- One of two parallel beams that carry four pail grippers under a robot's flange.
- Datum: the beam's middle; distances along it.
- Above: an adapter plate, held by M8 at ±123 and ±153 mm.
- Below: five plates 80 mm wide, each held by one M8, at 0, ±155 and ±465 mm. The owner may move them for other pails.
- At both ends: a plate held by two M8, 20 mm above and below mid-height.
- Load on each beam: 340 N down at each of the four outer plates, with hard stops counted.
- Sag at the outermost plate: under 0.5 mm.
- Every gram counts against the robot's payload.
- 800 a year.

Plates that may move call for slots rather than drilled holes, so the beam is stock slot profile in 6063-T6, sawn to 1,100 mm and anodised. No die has to be bought, and a spare can be cut anywhere.

The 40 x 80 mm size stands upright. The outermost plate hangs 465 − 153 = 312 mm past the last adapter screw: 340 N × 312 mm is 106 N m. With about 1.0 million mm⁴ of section that gives some 4 MPa and 0.05 mm of sag. Strength is ample; the profile is chosen for its slots and for its two cores, which lie 20 mm above and below mid-height.

Those cores are tapped M8, 20 mm deep, at each end, so the end plates need no brackets. The length leaves 45 mm beyond the outermost plates.

The part in build123d (millimetres):

```python
"""Gripper beam."""

import math
from typing import NamedTuple
from build123d import *

PITCH = {3: 0.5, 4: 0.7, 5: 0.8, 6: 1, 8: 1.25, 10: 1.5, 12: 1.75, 14: 1, 16: 2, 18: 1.5, 24: 2}
GRIPPER_LONG = 1100
BEAM_WIDE = 40
BEAM_HIGH = 80
SLOT_LIP, SLOT_DEEP = 4.5, 12.3  # slot 8 of the 40 series


def level(z, x=0, y=0):
    return Plane((x, y, z), x_dir=(1, 0, 0), z_dir=(0, 0, 1))


def behind(plane, offset=0):
    """The plane at that offset, looking the other way."""
    return Plane(plane.offset(offset).origin, x_dir=plane.x_dir, z_dir=-plane.z_dir)


def at(plane, u, v, w=0):
    return Plane(plane.from_local_coords((u, v, w)), x_dir=plane.x_dir, z_dir=plane.z_dir)


def outline(shape, grow=0.0):
    """A sketch: a circle of that radius, or a polygon of corners (u, v) and rounded corners (u, v, radius), grown all round."""
    if not isinstance(shape, list):
        return Face(Wire.make_circle(shape + grow))
    points = [Vector(c[0], c[1]) for c in shape]
    hand = math.copysign(1, sum(points[k - 1].cross(p).Z for k, p in enumerate(points)))
    bends = []
    for k, p in enumerate(points):
        a, b = (points[k - 1] - p).normalized(), (points[(k + 1) % len(points)] - p).normalized()
        half, middle, convex = math.acos(a.dot(b)) / 2, (a + b).normalized(), hand * math.copysign(1, b.cross(a).Z)
        p = p - middle * (convex * grow / math.sin(half))
        r = shape[k][2] + convex * grow if len(shape[k]) > 2 and shape[k][2] else 0
        bends.append([p + a * (r / math.tan(half)), p + middle * (r / math.sin(half) - r), p + b * (r / math.tan(half))] if r > 0 else [p])
    edges = []
    for k, bend in enumerate(bends):
        if (bends[k - 1][-1] - bend[0]).length > 1e-6:
            edges.append(Edge.make_line(bends[k - 1][-1], bend[0]))
        if len(bend) > 1:
            edges.append(Edge.make_three_point_arc(*bend))
    return Face(Wire(edges))


def spin(profile, plane=Plane.XY, mode=Mode.ADD):
    """Revolves corners (radius, height) about the plane's normal."""
    through = Plane(plane.origin, x_dir=plane.x_dir, z_dir=-plane.y_dir)
    return revolve(through * outline(list(profile)), Axis(plane.origin, plane.z_dir), mode=mode)


class Holes(NamedTuple):
    """A pattern of holes in a face whose normal points out of the metal."""
    face: Plane
    spots: list
    d: float
    depth: float
    kind: str = "drilled"  # or reamed, tapped (blind), tapped through, flat
    sink: tuple = None  # a counterbore's diameter and depth
    fine: float = None  # a fine thread's pitch

    @property
    def pitch(self):
        return self.fine or PITCH[self.d]

    @property
    def core(self):
        return round(self.d - self.pitch, 1) if "tapped" in self.kind else self.d

    @property
    def drilled(self):
        return self.depth + 2.5 * self.pitch if self.kind == "tapped" else self.depth

    def seats(self, frame, lift=0):
        """Where the heads of its screws bear."""
        return [frame * self.face.location * Pos(u, v, lift - (self.sink[1] if self.sink else 0)) for u, v in self.spots]


def drill(*patterns):
    for h in patterns:
        profile = [(0, 0), (h.sink[0] / 2, 0), (h.sink[0] / 2, -h.sink[1]), (h.d / 2, -h.sink[1])] if h.sink else [(0, 0), (h.d / 2, 0)]
        profile += [(h.d / 2, -h.depth)]
        if h.kind == "tapped":
            profile += [(h.core / 2, -h.depth), (h.core / 2, -h.drilled), (0, -h.drilled - h.core / 2 / math.tan(math.radians(59)))]
        else:
            profile += [(0, -h.depth)]
        hole = spin(profile, mode=Mode.PRIVATE).solid()
        add([hole.moved(at(h.face, u, v).location) for u, v in h.spots], mode=Mode.SUBTRACT)


BEAM_CORES = [(0, BEAM_HIGH / 4), (0, -BEAM_HIGH / 4)]
BEAM_TAPS = [Holes(face, BEAM_CORES, 8, 20, "tapped through") for face in (level(GRIPPER_LONG / 2), behind(Plane.XY, -GRIPPER_LONG / 2))]


def beam_section():
    half = [(4.05, 1), (4.05, -SLOT_LIP), (10, -SLOT_LIP), (10, -7), (4.7, -SLOT_DEEP)]
    mouths = [((0, BEAM_HIGH / 2), 0), ((0, -BEAM_HIGH / 2), 180), *[((s * BEAM_WIDE / 2, v), -90 * s) for s in (1, -1) for _, v in BEAM_CORES]]
    with BuildSketch() as section:
        RectangleRounded(BEAM_WIDE, BEAM_HIGH, 3)
        with Locations(*[Location(spot, turn) for spot, turn in mouths]):
            Polygon(*half[::-1], *[(-u, v) for u, v in half], align=None, mode=Mode.SUBTRACT)
        with Locations(*BEAM_CORES):
            Circle(3.4, mode=Mode.SUBTRACT)
        RectangleRounded(31, 13, 2, mode=Mode.SUBTRACT)
    return section.sketch


with BuildPart() as beam:
    extrude(beam_section(), amount=GRIPPER_LONG / 2, both=True)
    drill(*BEAM_TAPS)

result = beam.part
```
